Plastic caps cover the ends of a conveyor's side rails, beside the end pulleys. They are open toward the belt, and this part closes them. Sizes are from the rail's end and underside.

- Cap's inside: from 2.5 to 117.5 mm high, and 97.5 mm long. Its lower front corner is cut off, 2.5 mm inside a line from (50, 0) to (100, 28).
- The pulley's axle, 19.9 mm thick, passes through at (50, 82.5) and can be set ±5 mm lengthwise.
- A guard sheet 2.5 mm thick also passes through, up to 51 mm out, with its top 39 mm up. Its tab is bent down 1.5 mm outside the rail's inner face, with an inside radius of 2.5 mm.
- Behind the tab are M5 threads at (16, 24) and (36, 24).
- Pulley, belt and guard sheet are fitted first.
- Only screw heads may stand further in than the rail's inner face.
- Left and right corners at both ends: 1,200 a year. Dry hall.

A flat plate can be turned over, so one shape serves left and right corners. I laser-cut it from DC01 sheet and powder-coat it black.

The sheet is 1.5 mm thick. It fills the space between the guard's tab and the plane of the rail's inner face, so the belt loses no side room.

Axle and guard are already in place, so the plate has to slide in from the conveyor's end. Both its openings therefore run out to the edge next to the rail:

- The axle's slot is 22 mm wide and reaches 66 mm out. That leaves about 1 mm round the axle, even with the pulley set 5 mm outward.
- The guard's slit is 6.2 mm wide and reaches 54 mm out, with 0.6 mm to spare above the sheet and below the inside of its bend, which ends 34 mm up.

The outline follows the cap's inside with 0.6 mm of clearance. Two 5.5 mm holes let the guard's own M5 screws hold the plate too, so it needs no others.

The part in OpenSCAD (millimetres):

```openscad
// Cap cheek.

$fn = 96;

BELT_T = 2;
NIP_GAP = 4;
RAIL_H = 120;
RAIL_WALL = 4;
CAP_NOSE = 100;
CAP_LAP = 50;
CAP_CHIN = 50;
CAP_CHIN_H = 28;
CAP_R = 6;
CAP_WALL = 2.5;
PULLEY_D = 75;
PULLEY_DX = 50;
PULLEY_H = RAIL_H - PULLEY_D / 2;
SQUARING = 5;
FINGER_T = 2.5;
FINGER_DX = [3, 51];
FINGER_SCREWS = [[16, 24], [36, 24]];
FINGER_TOP = RAIL_H - PULLEY_D - BELT_T - NIP_GAP;
CHEEK_T = RAIL_WALL - FINGER_T;  // flush with the rail's inner face
CHEEK_PLAY = 0.6;
CHEEK_AXLE_SLOT = 22;
CLEAR_5 = 5.5;

// The end cap seen from the side.
module cap_profile(inset) {
    offset(r = CAP_R - inset)
        offset(delta = -CAP_R)
            polygon([
                [-CAP_LAP, 0],
                [CAP_NOSE - CAP_CHIN, 0],
                [CAP_NOSE, CAP_CHIN_H],
                [CAP_NOSE, RAIL_H],
                [-CAP_LAP, RAIL_H]
            ]);
}

// A slot along x, centred on the origin.
module slot(center_to_center, width) {
    hull()
        for (x = [-1, 1] * center_to_center / 2)
            translate([x, 0])
                circle(d = width);
}

// Shuts an end cap toward the belt. It slides in over the axle and the finger guard,
// and shares that guard's screws; it serves all four corners.
module cap_cheek() {
    slit = 2 * (FINGER_T + CHEEK_PLAY);
    linear_extrude(height = CHEEK_T)
        difference() {
            // round the corners along the open edge
            offset(r = CHEEK_T)
                offset(delta = -CHEEK_T)
                    difference() {
                        cap_profile(CAP_WALL + CHEEK_PLAY);
                        translate([CHEEK_PLAY - 2 * CAP_LAP, 0])
                            square([2 * CAP_LAP, RAIL_H]);
                        translate([0, PULLEY_H])
                            slot(2 * (PULLEY_DX + SQUARING), CHEEK_AXLE_SLOT);
                        translate([0, FINGER_TOP - FINGER_T])
                            slot(2 * FINGER_DX[1], slit);
                    }
            for (p = FINGER_SCREWS)
                translate(p)
                    circle(d = CLEAR_5);
        }
}

cap_cheek();
```
